Connecting rod for a 9,000 rpm four-stroke single; 3,000 a year. Datums are the big end's axis and the rod's middle plane.

Big end: runs on a 22.969 to 22.975 mm crankpin through 4 mm needle rollers, 13.8 long, in a 17 mm long cage; radial play 0.025 to 0.040 mm. The crank is pressed together round it, so the eye need not open. Thrust washers face it at 8.775 mm each side, in 36 mm recesses. Round these, the webs stand at 7.5 mm out to 20 mm radius. From 43 mm out, counterweights stand at 5.8 mm. The eye may reach 24 mm radius.

Small end: 113 mm away, it holds a bronze bush of 24.037 to 24.050 mm outside and 31 long, between piston bosses 33 mm apart. The bush needs splash oil.

Loads are 15.3 kN of push and 11 kN of pull. Keep it light.

A closed eye needs no bolts, so it stays within 21.5 mm radius. Its bore is the rollers' outer track: 31.000 to 31.007 mm gives 0.025 to 0.038 mm of play. The webs allow the eye only 14 mm of width, so the race runs on as a 35 mm hub, 17 mm wide, into the recesses.

I forge it flat in 16MnCr5, parted on the middle plane, with 5° of draft on the eyes. Only the race is carburised, so the shank stays tough.

The shank is 9 mm thick, 1.3 mm clear of each counterweight when centred. Pockets leave a 3 mm web and two flanges, about 100 mm² near the small end, so the push gives about 150 MPa. Ample blends lead into both eyes, and polishing removes surface flaws.

The small eye is 26 mm wide, bored 24 mm, with two countersunk 2.5 mm holes for splash. Under full pull the big eye narrows a little onto its rollers, which needs testing.

The model, in CadQuery:

```python
"""Connecting rod."""

from math import copysign, radians, tan
import cadquery as cq

EDGE = 0.4
TRACK_D = 23
ROLLER_D = 4
ROD_L = 113
BIG_R, BIG_W, BIG_RIB_R, BIG_BLEND = 21, 14, 21.5, 2
HUB_D, HUB_W, HUB_ROOT, HUB_EDGE = 35, 17, 0.5, 0.3  # the big end's race runs on into the webs' recesses
SMALL_R, SMALL_W, SMALL_RIB_R, SMALL_BLEND = 14.8, 26, 17.5, 5
SHANK_BIG, SHANK_SMALL, SHANK_T, SHANK_ROUND, NECK_R = 26, 21, 9, 3, 20
ROD_WEB = 3
FLANGE, POCKET_END, POCKET_CORNER, POCKET_FILLET, POCKET_LIP = 4.5, 2.5, 3, 2, 1
DRAFT, SHANK_DRAFT, POCKET_DRAFT = 5, 10, 20
SPLASH_D, SPLASH_SINK, SPLASH_AT, SPLASH_ANGLE = 2.5, 3.6, 7, 20
BUSH_D = 24
BIG_BORE = TRACK_D + 2 * ROLLER_D


def turned(outline, at=(0, 0)):
    """Revolves an outline of (r, z) about an upright axis."""
    body = cq.Workplane("XZ").polyline(outline).close().revolve(360, (0, 0, 0), (0, 1, 0))
    return body.translate((*at, 0))


def both_ends(end):
    """An outline that is the same above and below z = 0."""
    return end + [(r, -z) for r, z in reversed(end)]


def rod_side():
    """The rod above the parting, before it is bored."""
    top = SHANK_T / 2
    flanks = [(0, -SHANK_BIG / 2), (ROD_L, -SHANK_SMALL / 2), (ROD_L, SHANK_SMALL / 2), (0, SHANK_BIG / 2)]
    eyes = [(0, BIG_R, HUB_W / 2, BIG_BLEND), (ROD_L, SMALL_R, SMALL_W / 2, SMALL_BLEND)]
    outline = (
        cq.Sketch()
        .polygon(flanks + flanks[:1])
        .circle(BIG_RIB_R)
        .push([(ROD_L, 0)])
        .circle(SMALL_RIB_R)
        .reset()
        .clean()
        .vertices(cq.selectors.BoxSelector((0, -BIG_R, -1), (ROD_L, BIG_R, 1)))
        .fillet(NECK_R)
    )
    side = (
        cq.Workplane("XY")
        .placeSketch(outline)
        .extrude(top, taper=SHANK_DRAFT)
        .faces(">Z")
        .edges()
        .fillet(SHANK_ROUND)
    )
    for x, r, height, blend in eyes:
        eye = turned([(0, 0), (r, 0), (r - height * tan(radians(DRAFT)), height), (0, height)], at=(x, 0))
        # the foot of the eye's conical wall, where it meets the shank
        side = (
            side.union(eye)
            .faces("%CONE")
            .filter(lambda f: f.Center().z > top and abs(f.Center().x - x) < r)
            .edges()
            .filter(lambda e: 0 < e.Center().z < top + 0.1)
            .fillet(blend)
        )

    pocket_flanks = [(x, y - copysign(FLANGE, y)) for x, y in flanks]
    plan = (
        cq.Sketch()
        .polygon(pocket_flanks + pocket_flanks[:1])
        .circle(BIG_R + POCKET_END, mode="s")
        .push([(ROD_L, 0)])
        .circle(SMALL_R + POCKET_END, mode="s")
        .reset()
        .vertices()
        .fillet(POCKET_CORNER)
    )
    pocket = (
        cq.Workplane("XY", origin=(0, 0, ROD_WEB / 2))
        .placeSketch(plan)
        .extrude((BIG_W - ROD_WEB) / 2, taper=-POCKET_DRAFT)
        .faces("<Z")
        .edges()
        .fillet(POCKET_FILLET)
    )

    def on_lip(edge):
        """Whether an edge runs round the mouth of the pocket."""
        middle = cq.Vertex.makeVertex(*edge.positionAt(0.5).toTuple())
        return edge.Center().z > top - 0.01 and middle.distance(pocket.val()) < 1e-3

    return side.cut(pocket).edges().filter(on_lip).fillet(POCKET_LIP)


SPLASH_R = SMALL_R - SPLASH_AT * tan(radians(DRAFT))

step = (
    cq.Workplane("XZ")
    .moveTo(HUB_D / 2 + HUB_ROOT, BIG_W / 2)
    .lineTo(BIG_RIB_R, BIG_W / 2)
    .lineTo(BIG_RIB_R, HUB_W)
    .lineTo(HUB_D / 2, HUB_W)
    .lineTo(HUB_D / 2, BIG_W / 2 + HUB_ROOT)
    .tangentArcPoint((HUB_D / 2 + HUB_ROOT, BIG_W / 2), relative=False)
    .close()
    .revolve(360, (0, 0, 0), (0, 1, 0))
)
rod = rod_side().cut(step).mirror("XY", union=True)

for x, d, width, edge in ((0, BIG_BORE, HUB_W, HUB_EDGE), (ROD_L, BUSH_D, SMALL_W, EDGE)):
    mouth = [(d / 2, width / 2 - edge), (d / 2 + edge, width / 2), (0, width / 2)]
    rod = rod.cut(turned(both_ends(mouth), at=(x, 0)))

# splash holes, countersunk at 90 degrees and clear outwards
sink_r = SPLASH_SINK / 2 + 1
splash = turned(
    [
        (0, -SMALL_R / 2),
        (SPLASH_D / 2, -SMALL_R / 2),
        (SPLASH_D / 2, SPLASH_D / 2 - sink_r),
        (sink_r, 0),
        (sink_r, SMALL_R / 2),
        (0, SMALL_R / 2),
    ]
).rotate((0, 0, 0), (0, 1, 0), 90)
for z in (-SPLASH_AT, SPLASH_AT):
    rod = rod.cut(
        splash.translate((SPLASH_R + 1, 0, z))
        .rotate((0, 0, 0), (0, 0, 1), SPLASH_ANGLE)
        .translate((ROD_L, 0, 0))
    )

result = rod
```
